- Painted back half of a robot's torso.
- Datum: waist axis x = y = 0, counter z = 0, back +y.
- Outer form, half width × half depth: 52 × 50 at z = 39.5; 80.8 × 64 at 140; 85 × 65 at 200; 76.5 × 55 at 296; 28 × 28 at 319. Flat at x = ±79.5.
- Front shell: meets at y = 0, M3 threads at (±40, 304), (±69, 190), (±50, 56).
- Frame: back face y = 27.5, M3 screws from the front at x = ±34, z = 78 and 250. Up to 56 N pull on each upper one.
- Two speakers, 40 square, holes 32 apart, cone 35, seated at y = 47, centred at (±23, 205).
- Neck: 50 across, turning, with a track open from radius 20.5, z = 310 to 315.7. It needs a fixed stop at the rear for a 1.5 N·m twist.
- Arm hubs: 40 across at z = 287.
- Cooling air passes low and high. 50 a year.

A curved, painted skin with many inner seats, at fifty a year, suits resin printing. It sands smooth and needs no mould. The wall is 2 mm, and the hollow side faces the platform, so support marks stay inside.

Six bosses at the seam take screws from behind, in wells 6.6 mm across that hide the heads. Four more bosses reach the frame. Brass inserts are bonded into the resin.

The speakers sit on raised rings behind slotted grilles. Rows of 24 × 2.2 mm slots at z = 95 to 130 and 262 to 287 let air in low and out high.

The neck stop is a lug 6 mm wide and 4 mm high that reaches in to radius 21.5. A 1.5 N·m twist puts 70 N on it. With 4.5 mm of overhang that is 70 × 4.5 / 24 = 13 MPa at the root. Neck and arm openings clear the moving parts by 1 mm.

CAD program (CadQuery, mm):

```python
"""Rear shell."""

import math
import cadquery as cq

NECK_Z = 320
NOD_Z = 372
SHOULDER_Z = 287
LEAD_IN = 0.5
CLEAR = {2: 2.4, 2.5: 2.9, 3: 3.4, 4: 4.5}  # ISO 273 clearance holes
INSERT_DEPTH = {2.5: 5.5, 3: 7}
BOND = 0.1  # inserts in resin are bonded, with this much play for the epoxy
BOSS_D, WELL_D, WELL_FLOOR, RIB = 10, 6.6, 3, 2.4  # screw bosses, and the wells that sink a screw's head
FAR = 120  # runs out of any shell
SPEAKER_W = 40
SPEAKER_PITCH = 32
SPEAKER_CONE = 35
TORSO_ROWS = [(39.5, 52, 50, 2.6), (44, 57, 53, 2.7), (52, 60.5, 55, 2.8), (66, 64.5, 57, 3), (90, 70.5, 60, 3), (113, 75.5, 62, 3), (140, 80.8, 64, 3), (200, 85, 65, 3),
              (250, 85, 64, 3), (280, 81, 60, 3), (296, 76.5, 55, 3), (307, 70.5, 47, 2.8), (313, 59, 39, 2.6), (317, 44, 33, 2.3), (319, 28, 28, 2)]  # height, half width, half depth, fullness
TORSO_FLAT = 79.5  # both sides are flat where the arms pass
TORSO_WALL = 2
COLLAR_D, ARM_HUB_D, RUNNING_GAP = 50, 40, 1
SHELL_BOSSES = [(40, 304, 90), (69, 190, 0), (50, 56, 0)]  # x, z, direction of the rib
SHELL_MOUNTS = [(34, 78), (34, 250)]  # rear shell to frame
SPEAKER_X, SPEAKER_Y, SPEAKER_Z = 23, 47, 205
SLOT_W, SLOT_PITCH, GRILLE_D, VENT_L, VENT_X, VENT_ROWS = 2.2, 5, 32, 24, 15, [(95, 8), (262, 6)]
NECK_LUG_W, NECK_LUG_R, NECK_LUG_Z = 6, 21.5, (311, 315)
FRAME_T = 1.5
SPINE_Y = 26
BRACKET_X = 62


def both(spots):
    """Each spot and its mirror image across x = 0."""
    return [(side * s[0], *s[1:]) for s in spots for side in (1, -1)]


def corners(size):
    return [(sx * size[0] / 2, sy * size[1] / 2) for sx in (-1, 1) for sy in (-1, 1)]


def shifted(spots, by):
    return [(u + by[0], v + by[1]) for u, v in spots]


def span(half, mid=0):
    return mid - half, mid + half


def rounds(spots, d, start, end):
    """Cylinders along y, at spots given as x z."""
    return cq.Workplane("XZ", origin=(0, start, 0)).pushPoints(spots).circle(d / 2).extrude(start - end)


def block(x, y, z):
    return cq.Workplane("XY", origin=(sum(x) / 2, sum(y) / 2, sum(z) / 2)).box(x[1] - x[0], y[1] - y[0], z[1] - z[0])


def smooth(rows, count):
    """Rows at even steps, on curves that pass through the given ones and never overshoot them."""
    steps = [math.dist(a[:3], b[:3]) for a, b in zip(rows, rows[1:])]
    rates = [[(v - u) / h for u, v in zip(a, b)] for a, b, h in zip(rows, rows[1:], steps)]
    slopes = [rates[0], *([2 * p * q / (p + q) if p * q > 0 else 0 for p, q in zip(a, b)] for a, b in zip(rates, rates[1:])), rates[-1]]
    out = []
    for i in range(count):
        s, k = i * sum(steps) / (count - 1), 0
        while k < len(steps) - 1 and s > steps[k]:
            s, k = s - steps[k], k + 1
        t, h = s / steps[k], steps[k]
        out.append([(1 + 2 * t) * (1 - t) ** 2 * a + t * (1 - t) ** 2 * h * p + t * t * (3 - 2 * t) * b + t * t * (t - 1) * h * q
                    for a, b, p, q in zip(rows[k], rows[k + 1], slopes[k], slopes[k + 1])])
    return out


def inside(rows, wall):
    """The rows of the room inside a wall. It runs past the first row, and closes before the last."""
    out = []
    for k, (s, a, b, *rest) in enumerate(rows):
        p, q = rows[max(k - 1, 0)], rows[min(k + 1, len(rows) - 1)]
        lean = math.atan2((q[1] + q[2] - p[1] - p[2]) / 2, q[0] - p[0])
        along, across = (wall * math.sin(lean), wall * math.cos(lean)) if lean < 0 else (0, wall / math.cos(lean))
        out.append((s + along - (k == 0), a - across, b - across, *rest))
    return out if wall else rows


def oval(z, a, b, fullness, count=24):
    """A superellipse at height z: fullness 2 is an ellipse, 4 nearly a rounded box."""
    turns = [math.tau * (k / count + 0.25) for k in range(count)]
    reach = [(abs(math.cos(t)) ** fullness + abs(math.sin(t)) ** fullness) ** (-1 / fullness) for t in turns]
    points = [cq.Vector(a * r * math.cos(t), b * r * math.sin(t), z) for t, r in zip(turns, reach)]
    return cq.Wire.assembleEdges([cq.Edge.makeSpline(points, periodic=True, parameters=list(range(count + 1)))])


def torso_body(wall=0):
    loft = cq.Solid.makeLoft([oval(*row) for row in inside(smooth(TORSO_ROWS, 36), wall)])
    return cq.Workplane(obj=loft).intersect(block(span(TORSO_FLAT - wall), span(FAR), (0, NOD_Z)))


SHELL_SPOTS = [(x, z) for x, z, _ in both(SHELL_BOSSES)]
SPEAKERS = both([(SPEAKER_X, SPEAKER_Z)])
SPEAKER_SPOTS = [spot for at in SPEAKERS for spot in shifted(corners((SPEAKER_PITCH, SPEAKER_PITCH)), at)]


def shell_bosses():
    """The six bosses that join the shells, each tied to the wall by a rib."""
    bosses = rounds(SHELL_SPOTS, BOSS_D, *span(FAR))
    for x, z, way in both(SHELL_BOSSES):
        rib = (
            cq.Workplane("XZ", origin=(x, 0, z))
            .transformed(rotate=(0, 0, way if x > 0 else 180 - way))
            .center(BOSS_D, 0)
            .rect(2 * BOSS_D, RIB)
            .extrude(FAR, both=True)
        )
        bosses = bosses.union(rib)
    return bosses


back = SPINE_Y + FRAME_T
seats = (
    rounds(SPEAKER_SPOTS, BOSS_D - 1, SPEAKER_Y, FAR)
    .union(rounds(SPEAKERS, SPEAKER_W - 2 * LEAD_IN, SPEAKER_Y, FAR))
    .cut(rounds(SPEAKERS, SPEAKER_CONE, SPEAKER_Y, FAR))
)
room = (
    torso_body(TORSO_WALL)
    .cut(shell_bosses())
    .cut(rounds(both(SHELL_MOUNTS), BOSS_D, back, FAR))
    .cut(seats)
    .cut(block(span(NECK_LUG_W / 2), (COLLAR_D / 2, COLLAR_D), (NECK_LUG_Z[0], NECK_Z)))
)

slots = (
    cq.Workplane("XZ", origin=(0, SPEAKER_Y, 0))
    .pushPoints(both([(VENT_X, z + k * SLOT_PITCH) for z, count in VENT_ROWS for k in range(count)]))
    .slot2D(VENT_L, SLOT_W)
    .extrude(SPEAKER_Y - FAR)
)
for up in range(-2, 3):
    length = round(2 * math.sqrt((GRILLE_D / 2) ** 2 - (up * SLOT_PITCH) ** 2))
    slots = slots.union(
        cq.Workplane("XZ", origin=(0, SPEAKER_Y, 0))
        .pushPoints(shifted(SPEAKERS, (0, up * SLOT_PITCH)))
        .slot2D(length, SLOT_W)
        .extrude(SPEAKER_Y - FAR)
    )

shell = torso_body().cut(room).intersect(block(span(FAR), (0, FAR), (0, NOD_Z)))

# neck and shoulder openings
shell = shell.cut(cq.Workplane("XY", origin=(0, 0, SHOULDER_Z)).circle(COLLAR_D / 2 + RUNNING_GAP).extrude(NECK_Z - SHOULDER_Z))
for side in (-1, 1):
    shell = shell.cut(
        cq.Workplane("YZ", origin=(side * (BRACKET_X - BOSS_D), 0, SHOULDER_Z))
        .circle(ARM_HUB_D / 2 + RUNNING_GAP)
        .extrude(side * (FAR - BRACKET_X + BOSS_D))
    )

shell = (
    shell
    .union(block(span(NECK_LUG_W / 2), (NECK_LUG_R, COLLAR_D / 2 + 2), NECK_LUG_Z))  # stop lug of the head turn
    .cut(slots)
    .cut(rounds(SHELL_SPOTS, CLEAR[3], 0, WELL_FLOOR))
    .cut(rounds(SHELL_SPOTS, WELL_D, WELL_FLOOR, FAR))
    .cut(rounds(both(SHELL_MOUNTS), 3 + 1 + BOND, back, back + INSERT_DEPTH[3] + 1))
    .cut(rounds(SPEAKER_SPOTS, 3 + 1 + BOND, SPEAKER_Y, SPEAKER_Y + INSERT_DEPTH[3]))
)

result = shell
```
